The left hand's body on a toy robot: it turns at the wrist and carries hinged fingers. The palm faces backward. Datum: the arm's axis and the forearm's end face.
- Forearm: a two-part shell that closes round the wrist. Its end wall is 1.8 mm thick with a 7.25 mm hole. A rubber ring, 7 mm bore and 1.5 mm cord, goes on the inside for friction.
- Finger unit: a pin 3 mm thick and 18.6 mm long, 22.5 mm below and 3.5 ahead. It has a tongue 11.2 mm wide round the pin, with a ring of 1 mm cord beside it. It opens by 58°.
- Cover plate on the front, 20 × 22 mm, its foot 8 mm ahead. Its 5 mm post, with a 4 mm tip 1.2 mm long, ends 1 mm ahead, 12.5 below. A 2.3 × 8 mm tapping screw holds it, with a head 4.4 mm wide and 1.9 high. Two ribs on the plate reach in to 5.1 mm ahead and keep the finger pin in its seats.
- A 67 N pull along the arm.
- Black; 100,000 a year.

The fingers and the plate go in from the front, so their pockets open that way and the mould needs no slides. Black ABS is strong enough and needs no paint.

The wrist is a 7 mm peg with an 11 mm flange, 3 mm above the forearm's end. That leaves 1.2 mm for the 1.5 mm ring. A slot cores the thick peg and leaves about 29 mm², so 67 N gives 2.3 MPa. A 9 mm collar below bears on the forearm.

The finger pin drops into seats 3.2 mm wide, open to the front, which the plate then closes. The tongue's slot is 11.9 mm wide at the pin. The 0.7 mm left over squeezes the 1 mm ring. Small bumps on the flanks cover the pin's ends.

A 7.4 mm tower meets the plate's post, and its screw enters from the palm side. A thumb on the body side makes the piece left-handed.

CAD program (CadQuery, mm):

```python
"""Left palm. The origin lies on the arm's axis, 90 mm above the forearm's end face; x points away from the body, y backward, z up."""

import math
import cadquery as cq

DRAFT = 1.5
FINE = 1.0  # draft on ribs, bosses and in bores
FIT = 0.1  # between moulded pieces that sit in each other
CLEAR = 2.5
WELL = 4.8
TOWER = 7.4
SPIGOT, SPIGOT_H = 4.0, 1.2
SEAT = 2.6  # from the parting back to the screw's head
JOURNAL = 7
RING_GAP = 1.2
WRIST = -90
FOREARM_WALL = 1.8
WRIST_FLANGE = WRIST + FOREARM_WALL + RING_GAP
PALM = [(11.3, WRIST - 0.25), (12.9, -108), (12.4, -118)]
PALM_FRONT, PALM_BACK, PALM_SCREW = -8, 3.8, (0, -1, -102.5)
KNUCKLE_AT, FINGER_PIN, TONGUE = (-3.5, -112.5), 3, 5.6
FINGER_RING_GAP = 0.72
Z = cq.Vector(0, 0, 1)


def slope(degrees):
    return math.tan(math.radians(degrees))


def set_back(outline, far):
    """An outline with each side moved inward."""
    corners = [cq.Vector(a, b, 0) for a, b in outline]
    pairs = list(zip(corners, corners[1:] + corners[:1]))
    turn = math.copysign(1, sum(p.cross(q).z for p, q in pairs))
    sides = [Z.cross(q - p).normalized() * turn for p, q in pairs]
    return [(p + (m + n) * (far / (1 + m.dot(n)))).toTuple()[:2] for p, m, n in zip(corners, sides[-1:] + sides, sides)]


def pad(x, z, width, height, tip, edge):
    """A drafted pad along y with an oval outline about a point in x and z, from the parting to its tip, which has a rounded edge."""

    def ring(y, middle, corner):
        """Four curves, with the middles of the sides and the corners moved inward."""
        a, b = width / 2 - middle, height / 2 - middle
        c, d = width / 2 - corner, height / 2 - corner
        middles = [cq.Vector(x + u, y, z + v) for u, v in ((a, 0), (0, b), (-a, 0), (0, -b))]
        corners = [cq.Vector(x + u, y, z + v) for u, v in ((c, d), (-c, d), (-c, -d), (c, -d))]
        return cq.Wire.assembleEdges([cq.Edge.makeBezier([middles[i], corners[i], middles[(i + 1) % 4]]) for i in range(4)])

    rings = []
    for t in (0, 0.25, 0.5, 0.75, 1):
        drop, inward = edge * (1 - t) ** 2, edge * t**2
        lean = slope(DRAFT) * (abs(tip) - drop)
        rings.append(ring(tip - math.copysign(drop, tip), lean + inward, lean + inward / math.sqrt(2)))
    rounded = cq.Solid.makeLoft(rings)
    foot = cq.Workplane(obj=rounded).faces(cq.selectors.NearestToPointSelector((x, 0, z))).val().outerWire()
    flanks = cq.Solid.makeLoft([ring(0, 0, 0), foot], True)
    return cq.Workplane(obj=flanks.fuse(rounded))


def outline_wire(outline, y, radius=0.0):
    """An outline in x and z, with its corners rounded."""
    face = cq.Face.makeFromWires(cq.Wire.makePolygon([cq.Vector(a, y, b) for a, b in outline], close=True))
    if radius:
        face = face.fillet2D(radius, face.Vertices())
    return face.outerWire()


def prism(outline, start, end, draft=FINE, radius=0.0):
    """An outline in x and z extruded from one y to another, narrowing by its draft; a negative draft widens it."""
    lean = abs(end - start) * slope(draft)
    far_radius = max(radius - lean, 0.1) if radius else 0.0
    ends = [outline_wire(outline, start, radius), outline_wire(set_back(outline, lean), end, far_radius)]
    return cq.Workplane(obj=cq.Solid.makeLoft(ends, True))


def oblong(a0, a1, b0, b1):
    return [(a0, b0), (a1, b0), (a1, b1), (a0, b1)]


def around(a, b, width, height):
    return oblong(a - width / 2, a + width / 2, b - height / 2, b + height / 2)


def both_sides(half):
    """A whole outline from its half at +x."""
    return [*half, *[(-a, b) for a, b in half[::-1]]]


def screw_hole():
    """The socket for the spigot, the hole for the screw, and the deep counterbore down which the screw goes."""
    profile = [
        (0, -1),
        (SPIGOT / 2 + FIT, -1),
        (SPIGOT / 2 + FIT, SPIGOT_H),
        (CLEAR / 2, SPIGOT_H),
        (CLEAR / 2, SEAT),
        (WELL / 2, SEAT),
        (WELL / 2 + 6 * slope(0.8), SEAT + 6),
        (0, SEAT + 6),
    ]
    return cq.Workplane("XY", origin=PALM_SCREW).polyline(profile).close().revolve(360, (0, 0), (0, 1))


def palm_pockets():
    """Cored from the front: the room under the plate, the wrist peg's slot, and the seats of the fingers."""
    y, z = KNUCKLE_AT
    cored = lambda outline, floor: prism(outline, floor, -10, -FINE)
    tongue = TONGUE + 0.04 - (5 - y) * slope(FINE)  # at the slot's floor: the draft brings it to size at the knuckle
    return [
        cored(oblong(-9, 9, -108, WRIST - 2), 0.9),
        cored(oblong(-1, 1, WRIST - 3, WRIST_FLANGE), 1.3),
        cored(oblong(-tongue, tongue + FINGER_RING_GAP - 0.08, -119, -109.6), 5),
        cored(around(0, z, 19.2, FINGER_PIN + 2 * FIT), y + FINGER_PIN / 2 + FIT),
    ]


def make_left_palm():
    z, outline = KNUCKLE_AT[1], both_sides(PALM)
    side_view = [(PALM_FRONT, -85), (PALM_BACK, -85), (PALM_BACK, -104), (1, -116.6), (0, -116.8), (-4.5, -116.7), (-6.5, -115.9), (PALM_FRONT, -114)]
    bumps = [pad(x, z, 3.9, 6.6, tip, edge) for x in (11.85, -11.85) for tip, edge in ((-6.8, 0.55), (0.9, 0.3))]  # over the ends of the fingers' pin

    palm = prism(outline, 0, PALM_BACK + 1, 8, 1.5).union(prism(outline, 0, PALM_FRONT - 1, DRAFT, 1.5))
    palm = palm.intersect(cq.Workplane("YZ").workplane(offset=-20).polyline(side_view).close().extrude(40))
    palm = palm.union(prism(oblong(-11, -6, -102, -93), 2, 5.6, 10, 1.5))  # thumb

    collar = [(0, WRIST - 1.6), (3.4, WRIST - 1.5), (4.5, WRIST - 0.5), (4.5, WRIST - 0.04), (JOURNAL / 2, WRIST)]  # bears on the forearm's end, against the ring under the flange
    flange = [(JOURNAL / 2, WRIST_FLANGE - 0.05), (5.5, WRIST_FLANGE + 0.05), (5.5, WRIST_FLANGE + 1.4), (0, WRIST_FLANGE + 1.6)]
    palm = palm.union(cq.Workplane("XZ").polyline(collar + flange).close().revolve(360, (0, 0), (0, 1)))

    for pocket in palm_pockets():
        palm = palm.cut(pocket)
    palm = palm.union(cq.Workplane("XZ", origin=PALM_SCREW).circle(TOWER / 2).extrude(-2.5))
    palm = palm.cut(screw_hole())

    for bump in bumps:
        palm = palm.union(bump, clean=False)
    return palm


result = make_left_palm()
```
